The rear wall of an outdoor surge arrester, needed 50,000 times a year, closes a polycarbonate cup and carries the whole unit on a 1/2-14 straight conduit thread. From the centre of its outer face: the cup's rim is 92 x 76 mm outside with a 2.5 mm wall, and begins 2.2 mm inward; outward, the thread passes a 22.2 mm panel hole, or takes two 3 mm locknuts and an elbow whose mouth stands 10.5 mm off. Four 4 mm leads leave along the axis, each 3.4 mm from it, sealed in 12 mm of resin on a 3 mm rubber dam; inside, they cross 5.5 mm below the outer face and turn into the opening with a 9 mm inside radius. A 150 N sideways push 67 mm in front of the plate puts 11.6 N·m on the thread at the elbow's mouth.

Polycarbonate welds to the cup and insulates, so plate and threaded nipple are one moulding, with two slides for the thread.

- **Nipple.** It projects 19 mm, enough for both nuts and 8.5 mm of elbow. The bore is only 12.5 mm, to keep a thick wall: at the elbow's mouth the load gives 24 MPa nominal. The thread's notch raises that near the material's yield, so it must be tested.
- **Bore.** It widens inward by half a degree a side, which releases the core and wedges the resin against a pull outward. Its inner mouth is rounded to 8 mm, so no edge meets the leads.
- **Hub.** The plate thickens inward to 4.2 mm round the nipple and still clears the leads by 1.3 mm.
- **Collar.** It is 26 mm wide and 2 mm high, and seats on the panel round the hole.
- **Rim.** A 3 mm high rim with 0.25 mm of play locates the plate, and a 0.4 mm ridge melts to make the weld.

The part in OpenSCAD (millimetres):

```openscad
// Back plate. Outer face on z = 0.

$fn = 96;

WIDTH = 92;
HEIGHT = 76;
CORNER_R = 3;
DRAFT = 1.5;
WALL = 2.5;
RIB_DRAFT = 0.5;
ROOT_R = 0.6;
PLATE_EDGE = 1.8;
SEAM = 0.4;
EDGE_R = 0.4;
RIDGE_W = 0.8;  // energy director for the ultrasonic weld
RIDGE_ANGLE = 75;
HUB_T = 4.2;  // the plate thickens inside toward the nipple
HUB_D = 32;
HUB_FOOT = 60;
RIM_W = 1.5;  // locates the plate
RIM_H = 3;
RIM_PLAY = 0.25;
DIMPLE_D = 6;  // round mould mark on the back plate
DIMPLE_DEEP = 0.1;
DIMPLE_Y = 27;
THREAD_D = 20.8;
NIPPLE_L = 19;
COLLAR_D = 26;
COLLAR_H = 2;
NIPPLE_BORE = 12.5;
MOUTH_R = 8;
END_CHAMFER = 1.2;

rim = WALL + RIM_PLAY;
eps = 0.01;

function arc(centre, r, from, to, steps = 24) =
    [for (i = [0:steps]) let (a = from + (to - from) * i / steps) centre + r * [cos(a), sin(a)]];

// Hulls a corner post at the four corners of the case, set in all round.
module corners(inset, r) {
    x = WIDTH / 2 - inset - r;
    y = HEIGHT / 2 - inset - r;
    hull()
        for (i = [-1, 1], j = [-1, 1])
            translate([i * x, j * y, 0]) children();
}

// Rounded block with tapered sides; r and inset hold at z = 0.
module block(inset, r, h, taper, below = 0, above = 0) {
    corners(inset, r)
        translate([0, 0, -below])
            cylinder(h = h + below + above,
                     r1 = r + below * tan(taper),
                     r2 = r - (h + above) * tan(taper));
}

// The same block with its top edge rounded.
module rounded_block(inset, r, h, edge_r, taper = 0, below = 0) {
    z = h - edge_r;
    centre = [r - z * tan(taper) - edge_r / cos(taper), z];
    corners(inset, r)
        rotate_extrude()
            polygon(concat(
                [[0, -below], [r + below * tan(taper), -below]],
                arc(centre, edge_r, taper, 90),
                [[0, h]]
            ));
}

module weld_ridge() {
    outer = (WALL - RIDGE_W) / 2;
    inner = (WALL + RIDGE_W) / 2;
    translate([0, 0, -PLATE_EDGE]) mirror([0, 0, 1])
        difference() {
            block(outer, CORNER_R - outer, SEAM, RIDGE_ANGLE / 2, below = eps);
            block(inner, CORNER_R - inner, SEAM, -RIDGE_ANGLE / 2, below = 2 * eps, above = eps);
        }
}

module locating_rim() {
    translate([0, 0, -PLATE_EDGE]) mirror([0, 0, 1])
        block(rim, CORNER_R, RIM_H, 2 * DRAFT, below = eps);
}

// Hub, collar and nipple, 1/2-14 NPSM; the bore widens inward to wedge the plug.
module nipple() {
    mouth_z = MOUTH_R - HUB_T;
    mouth = [NIPPLE_BORE / 2 + (NIPPLE_L - mouth_z) * tan(RIB_DRAFT) + MOUTH_R / cos(RIB_DRAFT), mouth_z];
    root = [THREAD_D / 2, COLLAR_H];
    rotate_extrude($fn = 192)
        polygon(concat(
            arc(mouth, MOUTH_R, 180 + RIB_DRAFT, 270, 48),
            [
                [HUB_D / 2, -HUB_T],
                [HUB_FOOT / 2, -WALL],
                [HUB_FOOT / 2, -WALL / 2],  // sunk into the plate
                [COLLAR_D / 2, -WALL / 2],
                [COLLAR_D / 2, COLLAR_H]
            ],
            arc(root + [EDGE_R, EDGE_R], EDGE_R, 270, 180),
            [
                [THREAD_D / 2, NIPPLE_L - END_CHAMFER],
                [THREAD_D / 2 - END_CHAMFER, NIPPLE_L],
                [NIPPLE_BORE / 2, NIPPLE_L]
            ]
        ));
}

module plate() {
    difference() {
        union() {
            translate([0, 0, -PLATE_EDGE])
                rounded_block(0, CORNER_R, PLATE_EDGE, EDGE_R);
            weld_ridge();
            locating_rim();
        }
        translate([0, 0, -PLATE_EDGE - RIM_H])
            rounded_block(rim + RIM_W, CORNER_R - RIM_W, PLATE_EDGE + RIM_H - WALL, ROOT_R,
                          taper = 2 * DRAFT, below = eps);
        translate([0, 0, -WALL - 1])
            cylinder(h = WALL + 2, d = THREAD_D);
    }
}

difference() {
    union() {
        plate();
        nipple();
    }
    translate([0, DIMPLE_Y, -DIMPLE_DEEP])
        cylinder(h = DIMPLE_DEEP + eps, d = DIMPLE_D);
}
```
